- The only link between the front and rear ends of a trailer that is open on its other side. 150 a year.
- Datum: trailer centre, x forward, y left, height from the ground, mm.
- The end tubes, 40 × 40, cross the beam's ends; their near faces are at x = ±910.
- Two inner tubes, 40 × 40, butt against the beam's inner face at y = 410, centred on x = ±690.
- All these tubes lie between heights 270 and 310 and are welded on.
- Pull: 5 kN at worst, along the trailer's centre line (y = 0), at height 220.
- The load bay lies inside y = 410. Outward, the beam may reach y = 510.
- Indoors, on damp floors; closed cavities must breathe while they are welded.

The pull acts far from the beam, so sideways bending rules, not tension. With the beam's middle at y = 450, 5 kN gives 2.25 kNm. The pull also runs 70 mm below the beam's middle, which adds 0.35 kNm of upright bending.

A rectangular tube laid flat, 80 wide × 40 high × 3 mm, has its greater depth in that direction. Sideways bending gives about 170 MPa, upright bending 39 and tension 8: at most 217 MPa, at the lower inner edge, or about 60% of the yield of S355. Its 40 mm height is that of the cross tubes, so all top and bottom faces are level for welding.

The tube is sawn square to 1820 mm, which fills the space between the end tubes. Stock section and straight cuts need no tooling. It is powder coated with the welded frame.

Two 6 mm vents are drilled in the underside at x = ±600. They lie on the middle line of the 80 mm width, where the sideways bending stress is nearly zero. Upright bending and tension leave about 47 MPa there.

The model, in CadQuery:

```python
"""Side beam. Its origin is the beam's own middle, which lies at x = 0, y = 450, height 290 in the trailer."""

import cadquery as cq

FRAME_LENGTH = 1900
TUBE, TUBE_WALL, TUBE_R = 40, 3, 5
BEAM_WIDTH = 80
DRAIN_D, DRAIN_X = 6, 600
END_X = FRAME_LENGTH / 2


def tube(length, width, height, wall=TUBE_WALL, radius=TUBE_R):
    outer = cq.Workplane("XY").box(length, width, height).edges("|X").fillet(radius)
    inner = (
        cq.Workplane("XY")
        .box(length, width - 2 * wall, height - 2 * wall)
        .edges("|X")
        .fillet(radius - wall)
    )
    return outer.cut(inner)


beam = tube(2 * (END_X - TUBE), BEAM_WIDTH, TUBE)

# vents for welding
drains = (
    cq.Workplane("XY", origin=(0, 0, -TUBE / 2))
    .pushPoints([(DRAIN_X, 0), (-DRAIN_X, 0)])
    .circle(DRAIN_D / 2)
    .extrude(TUBE_WALL + 1, both=True)
)

result = beam.cut(drains)
```
